This is the hard upper shell of an 8 g vibrating beetle toy. It covers the works and joins the soft leg frame to the housing that holds cell and motor. Positions in mm: x from the centreline, y from the tail, z from the leg frame's face, positive toward the feet.

- Leg frame: soft, 1.8 thick (z 0 to −1.8), 16.5 wide. Holes of 1.2 diameter at x ±5.9, y 15.1 and x ±5.1, y 33.8.
- Housing: ABS; a well about 8.9 wide with its underside at z −6.5, flat to y 23.6. Ahead of it, a pin of 1.2 diameter at y 30 runs from z −3.1 to −4.6.
- The cell's rim stands out of the well to z −6.6 at y 11.7.
- Nothing beyond z −10, for the pack.
- Holds the housing against a twist of 0.34 N m, for good.
- Looks like a beetle's wing cases and head.
- 300,000 a year.

The shell has to grip two different neighbours: a soft frame and a hard housing. ABS suits both, since it moulds into stiff pegs and takes solvent cement. At this volume it is injection moulded, parted at the rim, with the core forming everything inside.

The wall is 1.1 mm and the crown lies at z −8.4, which leaves 0.7 mm over the cell's rim. Four pegs of 1.5 mm stretch the frame's 1.2 mm holes. They are 1.7 mm long, so they end 0.1 mm below its face.

Three ribs at y 9.4, 15.1 and 21.6 are cut to the well's shape with 0.03 mm for cement, and a socket takes the pin. Because the saddles wrap round the well, their shape helps against a twist. 340 N mm across 8.9 mm is 38 N a side, about 3 MPa on roughly 13 mm² of rib. That joint is to be tested.

A groove 0.5 to 0.6 mm wide and 0.15 mm deep parts the wing cases.

The part in CadQuery (millimetres):

```python
"""Back. Wing cases and head shield, with four pegs for the frame, and three saddles and a socket for the chassis, the housing's half toward the back."""

import math
import cadquery as cq

FACE = 8.4  # the frame's face above the crown
WALL = 1  # of the housing's other half, which the chassis fits into
RIB, ROOT_R = 1, 0.25  # ribs, and the radius at their roots
PLAY = 0.1  # a side, between mouldings and round what they hold
DRAFT = 1
FRAME_T = 1.8
ABDOMEN = ((0, 0.1), (2.5, 0.5), (4.8, 1.9), (6.5, 4.2), (7.7, 8), (8.2, 13), (8.2, 19), (7.9, 25), (7.45, 30), (6.1, 32.8), (3.3, 35), (0, 35.7))
HEAD = ((0, 30.6), (3.2, 31.2), (5.8, 32.7), (7.4, 34.6), (7.9, 36.8), (7.4, 39.2), (6.1, 41.2), (4.4, 42.9), (2.4, 43.8), (0, 43.9))
PEGS = ((5.9, 15.1), (5.1, 33.8))  # the back's pegs, each with its mirror image
PEG_D = 1.5
CAPSULE = ((0, 0.9), (2, 1.1), (3.7, 1.8), (4.8, 3.1), (5.4, 5.2), (5.6, 9), (5.6, 15), (5.45, 21), (5.15, 27), (4.9, 33), (4.75, 37.6), (4.35, 40), (3.3, 41.5), (1.7, 42.15), (0, 42.3))
RELIEF = 0.15  # depth of the groove between the wing cases
LAP = 1  # the chassis's rim lies this far from the frame's face, toward the feet
KEEL = -6.5  # underside of the chassis at the cell and switch
SHELF = -3.1  # its underside at the tail and under the motor
RAMP_Y, RAMP_RISE = 23.6, 50  # where it rises from the one to the other, and at what angle
STERN_Y, CHIN_Y, CHINE_X, END_RISE = 3.1, 39.6, 1.7, 45  # where it rises to the tail, the nose and the sides, and at what angle
CHASSIS_WALL, BILGE_R = 1.05, 1.8
CHASSIS_DRAFT = 0.6
DOWEL_Y = 30
DOWEL_D = 1.2
BACK_WALL = 1.1
BACK_INSET = 0.45  # inside the frame's outline
WING_CROWN = (FACE - FRAME_T, 0.2, 8.5, 8, 0.11, 0.69)
SHIELD_CROWN = (4, 0.25, 4, 5.4, 0.16, 0.58)  # over the head
SUTURE_W = 0.5  # the groove between the wing cases
SOCKET_D = 3.2
SADDLE_Y = (9.4, PEGS[0][1], 21.6)  # ribs that embrace the chassis's well and take a twist by their shape
BOND = 0.03  # room for the cement in the saddles and the socket
CELL_D = 11.6
CELL_Y, CELL_Z = 11.7, -0.8
SEAT_R = CELL_D / 2 + PLAY
PEG_PLACES = [(side * x, y) for side in (1, -1) for x, y in PEGS]
FAR = 60  # beyond every piece
DOME_STEPS = 14


def slope(degrees):
    return math.tan(math.radians(degrees))


def outline(half, z, inset=0, width=1, tail=0, nose=0):
    """A smooth, symmetric wire at height z: the outline moved in by inset, narrowed to a share of its width, and drawn in at both ends."""
    ring = [cq.Vector(x, y, 0) for x, y in (*half, *((-x, y) for x, y in half[-2:0:-1]))]
    run = [0.0]
    for a, b in zip(ring, ring[1:] + ring[:1]):
        run.append(run[-1] + (b - a).Length)
    rim = cq.Edge.makeSpline(ring, periodic=True, parameters=run)
    ring = [p + cq.Vector(0, 0, inset).cross(rim.tangentAt(u, mode="parameter")) for p, u in zip(ring, run)]
    first, last = half[0][1] + inset, half[-1][1] - inset
    stretch = 1 - (tail + nose) / (last - first)
    points = [cq.Vector(p.x * width, first + tail + (p.y - first) * stretch, z) for p in ring]
    return cq.Wire.assembleEdges([cq.Edge.makeSpline(points, periodic=True, parameters=run)])


def dome(half, crown, base=0, way=1, inset=0, wall=0):
    """A dome on an outline, lofted through sections that follow its crown; with wall, the room inside it."""
    height, flat, tail, nose, lean, full = crown
    profile = cq.Edge.makeBezier([cq.Vector(x, y, 0) for x, y in ((0, 0), (lean, full), (1 - full, 0.985), (1, 1))])
    rows = [profile.positionAt(k / DOME_STEPS) for k in range(DOME_STEPS + 1)]
    sections = [outline(half, base + way * row.y * (height - wall), inset + wall, 1 - row.x * (1 - flat), row.x * tail, row.x * nose) for row in rows]
    return cq.Workplane(obj=cq.Solid.makeLoft(sections))


def drafted(half, levels):
    """An outline carried through levels of (height, inset)."""
    return cq.Workplane(obj=cq.Solid.makeLoft([outline(half, z, inset) for z, inset in levels], True))


def cross_rib(y, thickness, tip, root):
    """A drafted rib across the toy, thickness wide at its tip."""
    flare = abs(root - tip) * slope(DRAFT / 2)
    return (
        cq.Workplane("YZ")
        .workplane(offset=-FAR / 2)
        .polyline([(y - thickness / 2, tip), (y + thickness / 2, tip), (y + thickness / 2 + flare, root), (y - thickness / 2 - flare, root)])
        .close()
        .extrude(FAR)
    )


def chassis_inset(z):
    return WALL + PLAY + (LAP - z) * slope(CHASSIS_DRAFT)


def back_lobes(wall=0):
    return [dome(half, crown, -FRAME_T, -1, BACK_INSET, wall) for half, crown in ((ABDOMEN, WING_CROWN), (HEAD, SHIELD_CROWN))]


def saddle_room():
    """The chassis's well with its bond line, where it lies in the saddles."""
    stretch = cq.Workplane(origin=(0, SADDLE_Y[0] - RIB, 0)).box(
        FAR, SADDLE_Y[-1] - SADDLE_Y[0] + 2 * RIB, FAR, centered=(True, False, True)
    )
    return hull(-BOND).intersect(stretch)


def hull(wall):
    """The chassis from outside, a shallow tray with a deep well for cell and switch; a negative wall, as here, grows it by that much."""
    keel, shelf, rise = KEEL + wall, SHELF + wall, slope(END_RISE)
    stern, chin, chine = (v - way * wall * slope(END_RISE / 2) for v, way in ((STERN_Y, -1), (CHIN_Y, 1), (CHINE_X, 1)))
    ramp = RAMP_Y - wall * slope(RAMP_RISE / 2)
    width = 2 * (max(x for x, _ in CAPSULE) - WALL - wall)
    ramped = (
        cq.Workplane("YZ")
        .workplane(offset=-FAR)
        .polyline([(CELL_Y, keel), (ramp, keel), (ramp + FACE / slope(RAMP_RISE), keel + FACE), (CELL_Y, keel + FACE)])
        .close()
        .extrude(2 * FAR)
    )
    bilge = (
        cq.Workplane(origin=(0, 0, keel))
        .box(width, FAR, FAR, centered=(True, False, False))
        .edges("|Y")
        .fillet(BILGE_R - wall)
    )
    well = (
        cq.Workplane("YZ", origin=(0, CELL_Y, CELL_Z))
        .cylinder(width, SEAT_R + CHASSIS_WALL - wall)
        .edges("%CIRCLE")
        .fillet(BILGE_R - wall)
        .union(ramped)
        .intersect(bilge)
    )
    sides = (
        cq.Workplane("XZ")
        .polyline([(-chine - FACE, shelf + FACE * rise), (-chine, shelf), (chine, shelf), (chine + FACE, shelf + FACE * rise)])
        .close()
        .extrude(-FAR)
    )
    return (
        cq.Workplane("YZ")
        .workplane(offset=-FAR)
        .polyline([(stern - FACE, shelf + FACE * rise), (stern, shelf), (chin, shelf), (chin + FACE, shelf + FACE * rise)])
        .close()
        .extrude(2 * FAR)
        .intersect(sides)
        .union(well)
        .intersect(drafted(CAPSULE, [(z, chassis_inset(z) + wall) for z in (LAP, KEEL - WALL)]))
    )


fittings = (
    cq.Workplane(origin=(0, 0, -FRAME_T))
    .pushPoints([(x + math.copysign(PEG_D, x), y) for x, y in PEG_PLACES])
    .slot2D(3 * PEG_D + PLAY, PEG_D + PLAY)
    .extrude(-FACE, taper=-DRAFT)
)
for y in SADDLE_Y:
    fittings = fittings.union(cross_rib(y, RIB, -FRAME_T, -FACE))
socket = cq.Workplane(origin=(0, DOWEL_Y, SHELF)).circle(SOCKET_D / 2).extrude(-FACE, taper=-DRAFT)
dowel = cq.Workplane(origin=(0, DOWEL_Y, SHELF)).circle(DOWEL_D / 2 + BOND).extrude(-FACE)
wings, shield = back_lobes(BACK_WALL / 2)
fittings = fittings.union(socket).cut(dowel).intersect(wings.union(shield))

suture = (
    cq.Workplane(origin=(0, 0, -FRAME_T - BACK_WALL))
    .rect(SUTURE_W, 2 * FAR)
    .extrude(-FACE, taper=-DRAFT / 2)
    .cut(back_lobes(RELIEF)[0])
)

wings, shield = back_lobes()
shell = wings.cut(suture).union(shield)
for room in back_lobes(BACK_WALL):
    shell = shell.cut(room)

# the roots are the edges that neither the shell nor the fittings had before they met
seen = cq.Compound.makeCompound(shell.edges().vals() + fittings.edges().vals())


def is_root(edge):
    middle = edge.positionAt(0.5)
    return middle.y < PEGS[1][1] - PEG_D and seen.distance(cq.Vertex.makeVertex(*middle.toTuple())) > 0.01


back = shell.union(fittings)
back = back.edges().filter(is_root).fillet(ROOT_R)  # the saddles, the tall pads and the socket
back = back.cut(saddle_room())
pegs = cq.Workplane(origin=(0, 0, -FRAME_T)).pushPoints(PEG_PLACES).circle(PEG_D / 2).extrude(FRAME_T - PLAY)
back = back.union(pegs).edges(">Z").fillet(PEG_D / 5)

result = back
```
